Background: two battery blocks in a robot without springs stand in a sheet-metal tray. Something soft has to lie under them, so that jolts don't reach their cases directly.

- Blocks: 130 x 195 mm footprint, 10.5 kg each, 15 mm apart along their long sides.
- Tray, inside: 278 x 198 mm, flat.
- Six strips of soft foam tape, 3 mm thick and 40 mm long, are already stuck to the tray's walls, one on each short wall and two on each long one. They begin 6.5 mm above its floor.
- Two hexagonal pillars, 12 mm across flats, stand in the gap between the blocks, 48 mm either side of the middle.
- Height between tray and blocks once they are clamped: 2 mm.
- It must lie in place by itself while the blocks are lowered in.
- Ten a year.

One pad for both blocks can't slip out of place, because the pillars pass through it. I laser-cut it from 3 mm closed-cell foam, which is squeezed to the 2 mm given. It measures 275 x 195 mm, the outline of the two blocks with their gap, and so lies on the tray's floor with 1.5 mm to spare all round. The strips on the walls leave only 272 x 192 mm between them, so the pad is bent a little and its edges are tucked in under them.

A full sheet would carry each block's 103 N at only 4 kPa and would hardly give. I cut a window of 110 x 175 mm under each block, which leaves a band 10 mm wide under its rim. The weight then presses on 6,100 mm2 with 17 kPa, and the clamp has less to add.

The pillars measure 13.9 mm over their corners, so their holes are 16 mm. They lie in the 35 mm strip between the windows.

CAD program (build123d, mm):

```python
"""Battery pad. A band under the rim of each block."""

import math
from build123d import *

SIDES = (-1, 1)  # left, right
FOAM_T = 3
BATTERY = (130, 195, 160)
BATTERY_GAP = 15
PAD_BAND = 10
PILLAR_Y = 48
PILLAR_AF = 12


def outline(corners, plane=Plane.XY):
    """A closed face through corners (x, y) or (x, y, fillet radius)."""
    points, ends, edges = [Vector(*c[:2]) for c in corners], [], []
    for k, here in enumerate(points):
        radius = corners[k][2] if len(corners[k]) > 2 else 0
        back, on = (points[k - 1] - here).normalized(), (points[(k + 1) % len(points)] - here).normalized()
        half = math.radians(back.get_angle(on)) / 2
        run = radius / math.tan(half)
        ends.append((here + back * run, here + (back + on).normalized() * (radius / math.sin(half) - radius) if radius else None, here + on * run))
    for (start, crown, end), following in zip(ends, ends[1:] + ends[:1]):
        if crown is not None:
            edges.append(Edge.make_three_point_arc(start, crown, end))
        if (following[0] - end).length > 1e-6:
            edges.append(Edge.make_line(end, following[0]))
    face = Face(Wire(edges))
    return plane * (face if face.normal_at().Z > 0 else -face)


def round_bar(d, start, end, at=((0, 0),), plane=Plane.XY, mode=Mode.ADD):
    """Cylinders along the plane's normal, from start to end."""
    with Locations(*(plane.location * Pos(u, v, (start + end) / 2) for u, v in at)):
        Cylinder(d / 2, abs(end - start), mode=mode)


def holes(d, start, end, at=((0, 0),), plane=Plane.XY):
    round_bar(d, start, end, at, plane, Mode.SUBTRACT)


def four(w, h):
    """The corners of a rectangle about the origin."""
    return [(-w / 2, -h / 2), (w / 2, -h / 2), (w / 2, h / 2), (-w / 2, h / 2)]


def oblong(w, h, r, at=(0, 0), plane=Plane.XY):
    return outline([(at[0] + u, at[1] + v, r) for u, v in four(w, h)], plane)


def foam_pad(w, h, thickness, windows=()):
    with BuildPart() as pad:
        extrude(oblong(w, h, 6), thickness)
        holes(PILLAR_AF + 4, 0, thickness, [(0, s * PILLAR_Y) for s in SIDES])
        for window in windows:
            extrude(window, thickness, mode=Mode.SUBTRACT)
    return pad.part


w, h = BATTERY[0] - 2 * PAD_BAND, BATTERY[1] - 2 * PAD_BAND

result = foam_pad(2 * BATTERY[0] + BATTERY_GAP, BATTERY[1], FOAM_T, [oblong(w, h, 6, (s * (BATTERY[0] + BATTERY_GAP) / 2, 0)) for s in SIDES])
```
